When a charging plug is out of use, its face must be covered against dirt and rain, and the cover must stay with the plug. It lives outdoors from −25 to +40 °C and is pulled off with a gloved hand many times a week.

Sizes are from the plug's face. The nose is 50.7 mm across there and grows by 0.75° a side. It has a flat 18.5 mm above the middle, with 12 mm corners. In the flat is a pocket that ends 12.5 mm back.

The tether goes on a round neck at the handle's rear, 19.4 mm across and 4 mm long, behind a 20.8 mm barb. The neck is 163 mm from the nose's face in a straight line, and the tether has to go round the grip and let the cap hang aside. Quantity: 20,000 a year.

EPDM stands sun and frost and stretches enough to grip, so cup, strap and eye can be one moulding with nothing to assemble.

The cup follows the nose's outline, flat included. It is 55 across and 20.5 high, with a 2 thick base and walls of about 1.7 to 2. An inner bead sits 13 behind the nose's face, just past the pocket, so it closes on an unbroken surface. There it is about 0.8 smaller in radius than the nose, a stretch of 3%. A flared rim leads the nose in.

The strap is 8 × 2.2 and about 240 long, which leaves slack over the 163 straight line. It is moulded in a curve and thickens to 3.8 where it joins the cup. The eye is 3.6 thick with an 18.8 bore. It stretches 11% over the barb and then sits snugly on the neck.

CAD program (build123d, mm):

```python
"""Dust cap.

The origin is the middle of the base's outside; z points to the open rim and y to the flat. With the cap on, the plug's face is at z = 2.
PLUG and CUP place the plug and the cap as they lie side by side, and STRAP_WAY is in that same frame.
"""

import math
from build123d import *

NOSE_R = 25.35
NOSE_FLAT = 18.5
NOSE_CORNER = 12
HANDLE = [(0, -43, 0, 28.2, 21.3, 14.5), (0, -75, 0, 27.6, 20.8, 15), (-0.5, -82, 4, 26.7, 19, 16.5), (-3, -93, 13, 24.6, 17.4, 16.5),
          (-8.5, -106, 27, 22.3, 17.7, 17), (-19, -122.5, 42, 20.8, 19.6, 18.5), (-30.5, -138, 45, 21.3, 20.7, 19.5), (-43, -149.5, 45, 23.5, 23.3, 21.5)]
GRIP = Pos(0, *HANDLE[-1][:2]) * Rot(X=-HANDLE[-1][2])  # at the handle's rear, 8.6 ahead of the eye's middle, z forward along the grip
NECK_D = 19.4
CUP_H, CUP_BASE, CUP_RIM, CUP_WALL, CUP_BEAD = 20.5, 27.6, 27, 1.7, 15
STRAP_W, STRAP_T, STRAP_ROOT, EYE_D, EYE_AT = 8, 2.2, 3.8, 26, 8.6
PLUG = Pos(0, 0, 25.2) * Rot(Z=32.5) * Rot(X=96) * Rot(Z=68)
CUP = Pos(50, 189.6, 1.9) * Rot(X=4) * Rot(Z=43)
STRAP_WAY = [(-11, 141.5, 15.5, 55), (5, 130, 11, 25), (22, 117, 7, -8), (37, 101.5, 5, -38), (51, 89.5, 4.4, -66), (68, 86, 4.4, -80),
             (85, 95, 4.4, -80), (97, 111, 6, -74), (98, 128, 8.5, -58), (88, 148, 13.5, -30)]  # x, y, z, twist


def dee(radius, flat, corner):
    """The Type 2 outline: a circle with a flat on top and rounded corners."""
    centre = Vector(math.sqrt((radius - corner) ** 2 - (flat - corner) ** 2), flat - corner)
    a, b = Vector(centre.X, flat), centre.normalized() * radius
    mid = centre + ((a + b) / 2 - centre).normalized() * corner
    left = lambda p: Vector(-p.X, p.Y)
    arcs = [(left(a), left(mid), left(b)), (left(b), (0, -radius), b), (b, mid, a)]
    return Face(Wire([Edge.make_line(a, left(a)), *(Edge.make_three_point_arc(*arc) for arc in arcs)]))


EYE = CUP.inverse() * PLUG * GRIP * Pos(0, 0, -EYE_AT)


def strap_planes(count=25):
    """Planes across the strap from the eye to the cup, x along its width."""
    # The strap is moulded in the curve in which it lies, not straight
    way = [(CUP.inverse() * Pos(x, y, z)).position for x, y, z, _ in STRAP_WAY]
    eye = Plane(EYE)
    out = eye.to_local_coords(way[0])
    out = (eye.x_dir * out.X + eye.y_dir * out.Y).normalized()
    root = Vector(0, -CUP_RIM + CUP_WALL / 2, CUP_H - 2.5)
    points = [eye.origin + out * (EYE_D / 2 - 2), eye.origin + out * HANDLE[-1][3], *way, root + Vector(0, -9, -0.1), root]
    twists = [80, 75, *(row[3] for row in STRAP_WAY), -4, 0]
    path = Edge.make_spline(points, [out, Vector(0, 1, 0)], scale=False)
    at = [0, *(path.param_at_point(p) for p in points[1:-1]), 1]
    planes = []
    for t in (k / (count - 1) for k in range(count)):
        i = max(j for j in range(len(at) - 1) if at[j] <= t)
        twist = twists[i] + (twists[i + 1] - twists[i]) * (t - at[i]) / (at[i + 1] - at[i])
        planes.append(Plane(path @ t, x_dir=Vector(0, 0, 1).cross(path % t), z_dir=path % t) * Rot(Z=twist))
    return [Plane(p) for p in planes]


outline = lambda radius, z: Pos(0, 0, z) * dee(radius, radius - NOSE_R + NOSE_FLAT, radius - NOSE_R + NOSE_CORNER)
inner = CUP_RIM - CUP_WALL
with BuildPart() as cap:
    loft([outline(CUP_BASE - 1, 0), outline(CUP_BASE, 1.2), outline(CUP_RIM, CUP_H - 0.4), outline(CUP_RIM - 0.4, CUP_H)], ruled=True)
    *along, root = strap_planes()  # the strap thickens into the cup
    add(Solid.make_loft([*(Wire.make_rect(STRAP_W, STRAP_T, plane) for plane in along), Wire.make_rect(STRAP_W, STRAP_ROOT, root)]))
    with Locations(EYE):
        Cylinder(EYE_D / 2, STRAP_T + 1.4)
        Cylinder(NECK_D / 2 - 0.3, STRAP_T + 1.4, mode=Mode.SUBTRACT)
    # The rim leads the nose in, and the bead grips it
    loft([outline(inner + grow, z) for grow, z in ((0.2, 2), (0.1, CUP_BEAD - 1), (-0.6, CUP_BEAD), (0, CUP_BEAD + 1), (0.1, CUP_H - 1.6), (0.8, CUP_H))], ruled=True, mode=Mode.SUBTRACT)

result = cap.part
```
